Three AAA cells lie side by side in a toy's battery box, wired in series. This contact links two of them at one end, where their centres are 17 mm apart and 5.15 mm above the floor.

- It drops into two upright slots in the plastic, 3 mm high and just under 0.5 mm wide, whose ends are 26.0 mm apart. It must stay there when cells are changed.
- The slots' front lips stand 1 mm ahead of the contact's face. One cell's plus pip may stand out only 0.8 mm, and still has to touch.
- On the other cell's place a coil spring, 3.7 mm inside, is soldered on; it presses with about 3 N.
- Current: 0.6 A driving, up to 1.5 A.
- The box's cover leaves 11 mm of height.
- 50,000 a year, in a household toy.

The pip falls 0.2 short of a flat plate behind those lips, so the plate needs raised contact points. I press two dimples into it, 0.45 high with a flat of 2.4, one at each cell's centre. The second is 3.3 wide at its foot and centres the spring for soldering.

The plate is 26 long, 8.5 high and 0.5 thick. Barbs stand out 0.25 at both ends, low down where the slots are, and bite into the plastic when it is pushed in.

Brass stamps cleanly and carries the current easily: 17 mm through 8.5 x 0.5 mm is about 0.25 milliohm. Plated steel would be cheaper by weight, but its cut edges could rust beside a leaking cell. Nickel plating keeps the contact points clean and takes solder. The dimples are formed first, then the outline is blanked.

CAD program (CadQuery, mm):

```python
"""Long bridge."""

import cadquery as cq

CELL_D = 10.3
CELL_Y = (-13.9, 3.1, 13.9)
CONTACT_T, CONTACT_W, CONTACT_H, CONTACT_TAB = 0.5, 9, 8.5, 2.6
CONTACT_BARB = 0.25
DIMPLE_D, DIMPLE_H = 2.4, 0.45  # a cell's plus pip may stand only 0.8, less than the lips
TAB_W, TAB_HOLE, TAB_HOLE_Y = 3.2, 1, 9.5


def contact_corners(span, tab=False):
    """x, y and radius round a contact plate for one cell or two."""
    half = (span + CONTACT_W) / 2
    barb = [(half, 0.8, 0.2), (half + CONTACT_BARB, 2, 0.2), (half, 2.4, 0.2)]
    tag = [(TAB_W / 2, CONTACT_H, CONTACT_T), (TAB_W / 2, CONTACT_H + CONTACT_TAB, CONTACT_T)] if tab else []
    right = [(half, 0, CONTACT_T), *barb, (half, CONTACT_H, CONTACT_T), *tag]
    return [*right, *[(-x, y, r) for x, y, r in right[::-1]]]


def dimples(span):
    return sorted({(-span / 2, CELL_D / 2), (span / 2, CELL_D / 2)})


span = CELL_Y[1] - CELL_Y[0]
tab = False

corners = contact_corners(span, tab)
p = cq.Workplane("XY").polyline([corner[:2] for corner in corners]).close().extrude(CONTACT_T)
for x, y, radius in corners:
    p = p.edges("|Z").edges(cq.selectors.NearestToPointSelector((x, y, CONTACT_T / 2))).fillet(radius)
if tab:
    p = p.cut(cq.Workplane("XY").center(0, TAB_HOLE_Y).circle(TAB_HOLE / 2).extrude(CONTACT_T))

cone = cq.Solid.makeCone(DIMPLE_D / 2 + DIMPLE_H, DIMPLE_D / 2, DIMPLE_H)
cones = cq.Workplane("XY").pushPoints(dimples(span)).eachpoint(lambda loc: cone.moved(loc))
p = p.union(cones.translate((0, 0, CONTACT_T))).cut(cones)

result = p
```
